A switch's reversing selector may move only when the position wheel stands near mid-position, and this part, fixed on that wheel, must block it elsewhere. It sits on a 39.8 mm spigot and is held by three M6 screws on a 26 mm radius at 60°, 180° and 300°. In mid-position the selector's pivot lies 108 mm away, at 300.8°. Its latch reaches 44.2 mm from that pivot, ends in a 3 mm radius, rests 16° to either side of the line between the two axes, and has to swing across it during a change. The wheel turns 18° a step, and about 15° while the latch swings. Away from mid-position the selector carries the load current, and its contacts part once it strays about 7.8° from rest. The latch may push with 300 N. Each year takes 300.

A disc can block the latch with its rim and free it with one notch, which makes this a flat part: C45 plate of 4.76 mm, laser cut, with holes to suit the screws and a 40 mm bore for the spigot.

At rest the latch's tip comes within 66.3 mm of the disc's axis, so a radius of 66 mm just clears it. On the line of centres the tip reaches in to 63.8 mm. The notch is cut to 61 mm, leaving 2.8 mm.

Seen from the disc, the tip needs 12° to each side of the notch's centre. I cut 13°, so that slack in the wheel can't jam the swing.

The spare width has a price. One step from mid-position the notch still partly faces the tip, and the latch can drift about 4.7° before the notch's edge stops it, 3.1° short of where the contacts part. From the second step on, the full rim stands in its way.

That is why the notch has no more than 1° to spare each side. Cut to 16°, it would let the latch drift about 8.9° one step from mid-position: 1.1° more than the contacts allow, and friction is no lock. A selector that strays so far breaks the load current and draws an arc.

The model, in CadQuery:

```python
"""Lock disc."""

from math import acos, atan2, cos, degrees, radians, sin
import cadquery as cq


def xy(r, angle):
    return r * cos(radians(angle)), r * sin(radians(angle))


def corner(a, b, opposite):
    """The angle between the sides a and b of a triangle."""
    return degrees(acos((a * a + b * b - opposite * opposite) / (2 * a * b)))


def around(count, first=0):
    return [first + 360 / count * k for k in range(count)]


MODULE = 3
TEETH = 40
DIAL_MODULE = 2
PINION_TEETH = 36
DIAL_TEETH = 72
INPUT_R = 134
INPUT_AT = -169.5
CRANK_R = 125
INDEX_SPAN = 139
DIAL_R = DIAL_MODULE * (PINION_TEETH + DIAL_TEETH) / 2
CRANK_AT = INPUT_AT + corner(INPUT_R, CRANK_R, MODULE * TEETH)
DIAL_AT = CRANK_AT + corner(CRANK_R, DIAL_R, INDEX_SPAN)
CRANK = xy(CRANK_R, CRANK_AT)
DIAL = xy(DIAL_R, DIAL_AT)
TO_DIAL = degrees(atan2(DIAL[1] - CRANK[1], DIAL[0] - CRANK[0]))
WHEEL_BOLTS = [xy(26, a) for a in around(3, 60)]
LATCH_T = 4.76
DISC_R = 66


def sector(r0, r1, a0, a1):
    middle = (a0 + a1) / 2
    return (
        cq.Workplane("XY")
        .moveTo(*xy(r0, a0))
        .lineTo(*xy(r1, a0))
        .threePointArc(xy(r1, middle), xy(r1, a1))
        .lineTo(*xy(r0, a1))
        .threePointArc(xy(r0, middle), xy(r0, a0))
        .close()
    )


disc = (
    cq.Workplane("XY")
    .circle(DISC_R)
    .circle(40 / 2)
    .pushPoints(WHEEL_BOLTS)
    .circle(6.6 / 2)
    .extrude(LATCH_T)
)
# The swing needs 12 degrees each side; a wide notch lets the latch stray one step from mid-position
notch = sector(DISC_R - 5, DISC_R + 1, DIAL_AT - TO_DIAL - 13, DIAL_AT - TO_DIAL + 13).extrude(LATCH_T)

result = disc.cut(notch)
```
